This part carries the mirrors and light inlets of a microplate reader's measuring head. 300 a year. Datum: optical axis at the underside; x forward, y across, z up, in mm.
- Mirror carrier, x −33/14, y −42/36, z 4/27, travels ±24 in y on a rail at x=−24, M2 at y=±15, ±30.
- From −y: 5 mm lead screw at x=−24, z=19; motor plate, M3 at x=−4, z=8/21.
- From −x, z=15: 16 mm light socket; 10 mm splitter cube at x=−60; diode boards at y=±15, M3 at x=−49/−71, z=23.
- From +x, face 26: 20 mm lens, z=15; M3 at y=±52.5, z=12; 3 mm dowels, z=22.
- From +y, face 70: 8 mm collimators at x=−8.5, z=15 and x=0, z=8; sensor M5×0.5 at x=−1, z=22.
- Below: 18 mm spigot, M3 at y=±13.2.
- Above, z=28: M4 at x=−33/8, y=−75/65; 3 mm dowels at (18,−75), (−14,64).
- Admit no stray light.

Every beam has to meet the same axis, so one block holds these ports. I mill it from 6061 and bore the ports from its sides. Black anodising cuts reflections inside.

The mirror carrier sets the main pocket: 51 × 126 mm, 25 mm deep. In y the pocket is exactly the carrier plus its ±24 mm travel, so its ends are the stops. In x it leaves 2 mm on each side. A 3 mm floor remains for the rail and the countersunk screws of the part below. Four M2 screws at y=±15 and ±30 hold the rail. Its fifth hole, at y=0, gets no screw, so I leave the floor whole under it: a 2 mm hole there would let light up through the rail when the carrier stands at either end.

The +y wall is 10 mm thick because M4 threads enter it from above, which leaves 3 mm beside each. The −y wall is 17 mm.

A lug 30 mm wide runs back to x −88 for the lamp light. Its socket bore is 19 mm deep, an 8 mm bore carries the light on, and a round pocket from the top takes the splitter. Cross bores of 10 mm lead to the two diodes.

CAD program (FreeCAD, mm):

```python
"""Head body."""

import FreeCAD as App
import Part
from FreeCAD import Vector


def grid(xs, ys):
    return [(x, y) for x in xs for y in ys]


def both(size, middle=0):
    return (middle - size, middle + size)


DOWN = Vector(0, 0, -1)
FRONT = Vector(1, 0, 0)
REAR = Vector(-1, 0, 0)
RIGHT = Vector(0, 1, 0)
LEFT = Vector(0, -1, 0)
PITCH = {2: 0.4, 2.5: 0.45, 3: 0.5, 4: 0.7, 5: 0.8, 6: 1}
CLEARANCE = {2: 2.4, 2.5: 2.9, 3: 3.4, 4: 4.5, 5: 5.5, 6: 6.6}
SUNK_HEAD = 2.24  # ISO 10642, times the thread
LEAD_IN = 0.5
ROD_SEAT = {4: 4.02, 5: 5.02, 8: 8.02, 12: 12.02}
DOWEL_PRESS = {3: 2.98, 4: 3.98}
GLASS_PLAY = 0.1
SENSOR_D = 5
AMP_HOLES = grid(both(11), (8,))
SOCKET_D = 16
LENSES = [(6, 10), (14, 20), (14, 25), (20, 30), (20, 60), (25, 40), (25, 70)]
LENS_BORE = {d: d + GLASS_PLAY for d, _ in LENSES}
BEAM_Z = 15
BODY_X, BODY_Y, BODY_H, BODY_FLOOR, LUG_X, LUG_W, CUBE_X, CUBE = (-41, 26), (-83, 70), 28, 3, -88, 30, -60, 10
CELL = 24
MIRROR_W = 28
MIRROR_Y = (-42, 36)
WING_X = -33
PRISMS = [(-8.5, BEAM_Z), (0, 8)]
COLLIMATOR_SPIGOT = (8, 9)
RAIL_X = -24
RAIL_SCREWS = (-30, -15, 0, 15, 30)
MIRROR_SCREW_Z = 19
MIRROR_PLATE_SCREWS = grid((-4,), (8, 21))
NOSE_PILOT = 18
NOSE_SCREW = 13.2
LID_PLATE_SCREWS = grid((-33, 8), (-75, 65))
LID_PLATE_DOWELS = [(18, -75), (-14, 64)]
FLASH_SCREWS = grid((3, -37), both(52.5))
FLASH_DOWELS = grid((-7,), both(52.5))


def level(points, z):
    return [(x, y, z) for x, y in points]


def block(xs, ys, zs, r):
    """A box between the limits, its upright edges rounded."""
    (xa, xb), (ya, yb), (za, zb) = xs, ys, zs
    box = Part.makeBox(xb - xa, yb - ya, zb - za, Vector(xa, ya, za))
    return box.makeFillet(r, [e for e in box.Edges if e.BoundBox.ZLength > 1])


def prism(corners, span):
    """An outline of corners (x, y) or (x, y, radius), drawn out along z."""
    points = [Vector(c[0], c[1], span[0]) for c in corners]
    face = Part.Face(Part.makePolygon(points + points[:1]))
    solid = face.extrude(Vector(0, 0, span[1] - span[0]))
    for corner in corners:
        if len(corner) > 2:
            x, y, r = corner
            middle = Vector(x, y, (span[0] + span[1]) / 2)
            edges = [e for e in solid.Edges if e.CenterOfMass.distanceToPoint(middle) < 0.01]
            solid = solid.makeFillet(r, edges)
    return solid


def drill(shape, points, d, depth, way=DOWN):
    return shape.cut([Part.makeCylinder(d / 2, depth, Vector(*p), way) for p in points])


def countersink(shape, points, d, to, way=DOWN):
    return shape.cut([Part.makeCone(d / 2, to / 2, (d - to) / 2, Vector(*p), way) for p in points])


def seat(shape, points, d, depth, way=DOWN):
    """A fitting bore with a lead-in."""
    shape = drill(shape, points, d, depth, way)
    return countersink(shape, points, d + 2 * LEAD_IN, d, way)


def tap(shape, points, m, depth, way=DOWN):
    """A blind thread, its core drilled three pitches deeper."""
    shape = drill(shape, points, m, depth, way)
    return drill(shape, points, round(m - PITCH[m], 2), depth + 3 * PITCH[m], way)


def sunk(shape, points, m, depth, way=DOWN):
    shape = drill(shape, points, CLEARANCE[m], depth, way)
    return countersink(shape, points, SUNK_HEAD * m, CLEARANCE[m], way)


CHANNEL_X, CHANNEL_Y = (WING_X - 2, MIRROR_W / 2 + 2), (MIRROR_Y[0] - CELL, MIRROR_Y[1] + CELL)
SOCKET_X, SOCKET_GRIP_X, MIRROR_SENSOR, PORT_LENS_SEAT = CUBE_X - 9, LUG_X + 8, (-1, 22), 6


def flash_face(points, x):
    """Places on the flash housing's face, in the head's coordinates."""
    return [(x, v, BEAM_Z - u) for u, v in points]


(x0, x1), (y0, y1), h, lug = BODY_X, BODY_Y, BODY_H, LUG_W / 2
body = prism([(x0, y0), (x1, y0), (x1, y1), (x0, y1), (x0, lug, 5), (LUG_X, lug), (LUG_X, -lug), (x0, -lug, 5)], (0, h))
body = body.cut(block(CHANNEL_X, CHANNEL_Y, (BODY_FLOOR, h), 5))
body = drill(body, [(0, 0, BODY_FLOOR)], NOSE_PILOT + 0.1, BODY_FLOOR)
body = sunk(body, [(0, y, BODY_FLOOR) for y in both(NOSE_SCREW)], 3, BODY_FLOOR)
body = drill(body, [(RAIL_X, y, BODY_FLOOR) for y in RAIL_SCREWS if y], 2, BODY_FLOOR)  # none under the rail's middle hole, which has no screw to shut out light
body = drill(body, [(CUBE_X, 0, h)], 14.5, h - BEAM_Z + CUBE / 2)  # beam splitter
body = tap(body, level(LID_PLATE_SCREWS, h), 4, 12)
body = drill(body, level(LID_PLATE_DOWELS, h), DOWEL_PRESS[3], 7)
body = seat(body, [(LUG_X, 0, BEAM_Z)], SOCKET_D, SOCKET_X - LUG_X, FRONT)  # lamp light
body = drill(body, [(LUG_X, 0, BEAM_Z)], 8, CHANNEL_X[0] - LUG_X, FRONT)
body = drill(body, [(SOCKET_GRIP_X, -lug, BEAM_Z)], 3, lug, RIGHT)
for side in (-1, 1):
    inward = Vector(0, -side, 0)
    body = drill(body, [(CUBE_X, side * lug, BEAM_Z)], 10, lug, inward)
    body = tap(body, [(CUBE_X + u, side * lug, BEAM_Z + v) for u, v in AMP_HOLES], 3, 7, inward)
body = seat(body, [(x1, 0, BEAM_Z)], LENS_BORE[20], PORT_LENS_SEAT, REAR)  # flash light
body = drill(body, [(x1, 0, BEAM_Z)], 17, x1 - CHANNEL_X[1], REAR)
body = drill(body, [p for p in flash_face(FLASH_SCREWS, x1) if p[2] < h], 3, x1 - CHANNEL_X[1], REAR)
body = drill(body, flash_face(FLASH_DOWELS, x1), DOWEL_PRESS[3], 7, REAR)
body = drill(body, [(RAIL_X, y0, MIRROR_SCREW_Z)], 6, CHANNEL_Y[0] - y0, RIGHT)
body = tap(body, [(x, y0, z) for x, z in MIRROR_PLATE_SCREWS], 3, 8, RIGHT)
body = drill(body, [(MIRROR_SENSOR[0], y1, MIRROR_SENSOR[1])], SENSOR_D, y1 - CHANNEL_Y[1], LEFT)
body = drill(body, [(x, y1, z) for x, z in PRISMS], ROD_SEAT[COLLIMATOR_SPIGOT[0]], y1 - CHANNEL_Y[1], LEFT)  # the two legs of the bottom fibre

result = body.removeSplitter()
Part.show(result)
```
